A robot's head turns on a servo whose horn is screwed to a deck, a plate 32 wide and 2.5 thick. This part stiffens the deck from below and locates the arms.

Datum: neck axis, y rearward.
- The belly's rear face is at y -28.75, the back's front face at y 34.25. The back is 2.5 thick and has slots 12.2 wide at x ±10 for both layers.
- Four horn screws, heads 3.2 across and 1.4 high, sit under the deck on 14.4 (x) by 6.4 (y). The servo's central screw needs a 7 mm opening.
- Plugs up to 10.2 x 3.8 pass at y -21.25 and 15.75.
- An M3 x 10 screw enters from the back along the joint of the layers at x 0. Its nut bears at y 30.75.
- The arms, 2.5 thick, lie against the belly. Their notches, 2.7 high, run from x 21.5 to 30.
- Load: 0.7 N m fore and aft at the horn.
- 1,000 a year.

The deck alone would be at about 15 MPa beside the horn: 0.7 N m over the 63 mm span gives 380 N mm there. A second full layer, glued on, makes it 5 mm thick and brings that to about 4 MPa. So the brace repeats the deck's 32 mm width and its full length, in laser-cut 2.5 mm MDF.

Round the horn screws it has 4 mm holes. The heads stay within its thickness and still clamp the deck directly to the horn.

Two plug slots, 14 x 5 mm, leave 18 mm of width, enough away from the middle of the span. At the rear, two tabs enter the back beside a T-slot. That is 3.2 mm wide and 8 deep for the screw, which reaches 7.5 mm in, with a 5.7 x 2.6 mm pocket for the nut.

At the front, wings 7 mm deep reach x ±30. The arms slide onto them, so no separate bracket is needed.

The part in build123d (millimetres):

```python
"""Deck brace. The deck's second layer, which bears a hand's push on the head"""

from build123d import *

T = 2.5  # MDF sheet
FIT = 0.2  # a slot over its tab
LEAD_IN = 0.4  # at the corners of a tab
M3_HOLE = 3.2
TAB = 12
NUT_FLATS = 5.5
NUT_H = 2.4
HORN_SCREWS = (14.4, 6.4)
HORN_HOLE = 1.9
HORN_ACCESS = 7
HORN_BOSS, HORN_GRIP = 4, 3.5  # round each screw
AXLE_L = 50
ROCKER_GAP = HORN_GRIP + 0.5  # to belly and back
AXLE_Y = 2 * T + ROCKER_GAP
AXLE_END_Y = AXLE_Y + AXLE_L
BACK_Y = AXLE_END_Y + T + ROCKER_GAP
DECK_W = 32
DECK_TABS = DECK_W - TAB
WING_X, WING_L = 30, 7  # the brace's wings, which set the arms
DECK_SLOT, SONAR_SLOT_Y, LEADS_SLOT_Y = (14, 5), 10, 47  # they pass a plug
DECK_NUT_Y, DECK_SCREW_ROOM = BACK_Y - 3.5, 8  # the nut's bearing face
HEAD_D = 70
FACE_Y = -3.75
NECK_Y = FACE_Y + HEAD_D / 2
FROM_BELOW = (Align.CENTER, Align.MIN)
FROM_ABOVE = (Align.CENTER, Align.MAX)


def tongue(width, height):
    """Where it stands out of a plate, it is a tab with a lead-in."""
    with BuildSketch() as tab:
        Rectangle(width, height)
        chamfer(tab.vertices(), LEAD_IN)
    return tab.sketch


def horn_holes():
    with BuildSketch() as holes:
        Circle(HORN_ACCESS / 2)
        with GridLocations(*HORN_SCREWS, 2, 2):
            Circle(HORN_HOLE / 2)
    return holes.sketch


def deck_outline():
    """About the neck axis, with the slots for the leads, and the tabs and a T-slot for the back."""
    with BuildSketch() as deck:
        with Locations((0, T - NECK_Y)):
            Rectangle(DECK_W, BACK_Y - T, align=FROM_BELOW)
        with Locations((0, BACK_Y - NECK_Y)), GridLocations(DECK_TABS, 0, 2, 1):
            add(tongue(TAB, 2 * T))
        with Locations((0, SONAR_SLOT_Y - NECK_Y), (0, LEADS_SLOT_Y - NECK_Y)):
            RectangleRounded(*DECK_SLOT, 1, mode=Mode.SUBTRACT)
        with Locations((0, BACK_Y - NECK_Y)):
            Rectangle(M3_HOLE, DECK_SCREW_ROOM, align=FROM_ABOVE, mode=Mode.SUBTRACT)
        with Locations((0, DECK_NUT_Y - NECK_Y)):
            Rectangle(NUT_FLATS + FIT, NUT_H + FIT, align=FROM_ABOVE, mode=Mode.SUBTRACT)
        add(horn_holes(), mode=Mode.SUBTRACT)
    return deck.sketch


with BuildPart() as brace:
    with BuildSketch():
        add(deck_outline())
        with Locations((0, T + WING_L / 2 - NECK_Y)), GridLocations(2 * WING_X - TAB - 2 * T, 0, 2, 1):
            add(tongue(TAB + 2 * T, WING_L))
        with GridLocations(*HORN_SCREWS, 2, 2):
            Circle(HORN_BOSS / 2, mode=Mode.SUBTRACT)  # round the screws' heads
    extrude(amount=T)

result = brace.part
```
